We need the fixed half of the end stop for a robot's base axis, 800 a year. It stands on the flange of the base gear. Take the axis and the flange's top face as datum.

- The flange is 115 mm across. Twelve M4 socket screws hold it on a 102 mm circle, at 15 degrees and every 30 from there. Longer ones may be used.
- Inside, the gear's body is 90 mm across and stands 9 mm over the flange.
- A steel dog circles above, centred at radius 53.5. It is 10 mm wide radially and 9 mm long, and its tip is 7 mm over the flange. Its carrier's underside is at 13.5 mm.
- Screw heads under the carrier sweep everything inside radius 49.6 and outside 64.7, down to 11.3 mm.
- The dog must pass freely through 170 degrees each way from the far side.

In a runaway it strikes with 8.6 kN, either way, centred 10 mm over the flange. The stop must survive that undamaged.

The blow sets the material. A lug 7 mm wide and 10.9 mm long, struck 3.5 mm above its root, sees 8,600 × 3.5 / (10.9 × 7² / 6) = about 340 MPa. Tempered 42CrMo4 carries that with a wide margin.

Lug and plate are milled from one block, so no joint lies between them. The plate is an arc over four neighbouring gear screws, which spreads the pull. It is 6.5 mm thick, 0.5 under the dog. The M4 heads sink 4.2 mm into it and leave 2.3 mm of steel beneath.

The lug rises to 13 mm, 0.5 under the carrier, and overlaps the dog by 6 mm. Its inner face at 50.3 mm clears the inner screw heads by 0.7, and it ends well inside the outer ones. With 7 mm of width the dog touches at 170.9 degrees.

The arc's inner edge has a radius of 45.5 mm, 0.5 off the gear's body.

The part in build123d (millimetres):

```python
"""J1 stop block. An arc that lies on the flange of the J1 gear, at z = 0; x counts from the J1 axis."""

import math
from collections import namedtuple
from build123d import *

CLEAR = {3: 3.4, 4: 4.5, 5: 5.5, 10: 11}
HEAD = {3: (5.5, 3, 2.5), 4: (7, 4, 3), 5: (8.5, 5, 4)}  # ISO 4762: diameter, height, key
Gear = namedtuple("Gear", "size ratio torque od flange pcd count screw body back out_z cup out_d out_pcd out_count out_screw recess wall", defaults=[3])
J1_GEAR = Gear(25, 50, 39, 115, 9, 102, 12, 4, 90, 27.5, 21, 76, 76, 57, 12, 4, 0)
STOP_PLATE, STOP_EDGES, STOP_LUG = 6.5, (5.4, 54, 9), (7, 13, 50.3)  # the block: thickness; rim at the end screws, centre and radius of its shoulders; the lug's width, height and inner face
UP, DOWN = (Align.CENTER, Align.CENTER, Align.MIN), (Align.CENTER, Align.CENTER, Align.MAX)


def polar(r, angle):
    return r * math.cos(math.radians(angle)), r * math.sin(math.radians(angle))


def above(z, x=0, y=0):
    return Plane((x, y, z), x_dir=(1, 0, 0), z_dir=(0, 0, 1))


def below(z, x=0, y=0):
    return Plane((x, y, z), x_dir=(1, 0, 0), z_dir=(0, 0, -1))


def oblong(w, h, r, x=0, y=0):
    return tuple((x + i * (w / 2 - r), y + j * (h / 2 - r), r) for i, j in ((1, -1), (1, 1), (-1, 1), (-1, -1)))


def corners(outline):
    """Each circle of an outline, with the angles at which the band meets and leaves it."""
    leaves = [math.degrees(math.atan2(y1 - y0, x1 - x0) - math.acos((r0 - r1) / math.hypot(x1 - x0, y1 - y0)))
              for (x0, y0, r0), (x1, y1, r1) in zip(outline, outline[1:] + outline[:1])]
    return [(circle, leaves[k - 1], leaves[k - 1] + (leaves[k] - leaves[k - 1]) % math.copysign(360, circle[2])) for k, circle in enumerate(outline)]


def sketch(outline):
    with BuildSketch() as shape:
        if len(outline) == 1:
            with Locations(outline[0][:2]):
                Circle(outline[0][2])
        else:
            with BuildLine():
                arcs = [CenterArc((x, y), abs(r), a + 180 * (r < 0), b - a) for (x, y, r), a, b in corners(outline)]
                for arc, following in zip(arcs, arcs[1:] + arcs[:1]):
                    Line(arc @ 1, following @ 0)
            make_face()
    return shape.sketch


def post(plane, d, length, mode=Mode.ADD, points=((0, 0),)):
    """Round bosses or cored holes, from a plane outward; a negative length runs inward."""
    with Locations(plane), Locations(*points):
        Cylinder(d / 2, abs(length), align=UP if length > 0 else DOWN, mode=mode)


def slab(plane, outline, length, mode=Mode.ADD, taper=0):
    extrude(plane * sketch(outline), amount=abs(length), dir=plane.z_dir * math.copysign(1, length), taper=taper, mode=mode)


Cut = namedtuple("Cut", "kind name plane sizes")
CUTS = []


def note(kind, name, plane, **sizes):
    CUTS.append(Cut(kind, name, plane, sizes))


def pocket(name, plane, outline, depth, band=None):
    slab(plane, outline, -depth, Mode.SUBTRACT)
    note("pocket", name, plane, outline=outline, depth=depth, band=band)


def drilled(name, plane, points, d, depth, how="drill"):
    """how: drill, ream, or flat for a spot face or counterbore."""
    post(plane, d, -depth, Mode.SUBTRACT, points)
    if how == "ream":
        post(plane, d - 0.2, -depth - 1, Mode.SUBTRACT, points)
    note(how, name, plane, points=points, d=d, depth=depth)


SIDES = (-1, 1)
STOP_HOLES = [polar(J1_GEAR.pcd / 2, k * 180 / J1_GEAR.count) for k in (-3, -1, 1, 3)]  # four of the J1 gear's screws
STOP_GRIP = STOP_PLATE - HEAD[4][1] - 0.2  # under the block's sunk screws

(rim, middle, shoulder), (lug, high, inner), t = STOP_EDGES, STOP_LUG, STOP_PLATE
first, *_, last = [(x, y, rim) for x, y in STOP_HOLES]
outline = (first, *((*polar(middle, s * 180 / J1_GEAR.count), shoulder) for s in SIDES), last, (0, 0, -J1_GEAR.body / 2 - 0.5))
left, right, reach = last[0] - rim - 5, middle + shoulder + 3, last[1] + rim + 5
blank = oblong(right - left, 2 * reach, 8.5, (left + right) / 2)
with BuildPart() as block:
    slab(Plane.XY, outline, high)
    note("face", "top", above(high + 1), outline=blank, depth=1, band=None)
    note("face", "underside", below(-5), outline=blank, depth=5, band=None)
    note("outline", "plate", above(high), outline=outline, depth=high)
    for s in SIDES:
        pocket("step beside the lug", above(high), oblong(right - left + 6, reach - lug / 2, 8.5, (left + right + 6) / 2, s * (reach + lug / 2) / 2), high - t)
    pocket("step behind the lug", above(high), oblong(17.2, 26, 8.5, inner - 8.6), high - t)
    drilled("screw heads", above(t), STOP_HOLES, 7.6, t - STOP_GRIP, "flat")
    drilled("gear screws", above(STOP_GRIP), STOP_HOLES, CLEAR[4], STOP_GRIP)

result = block.part
```
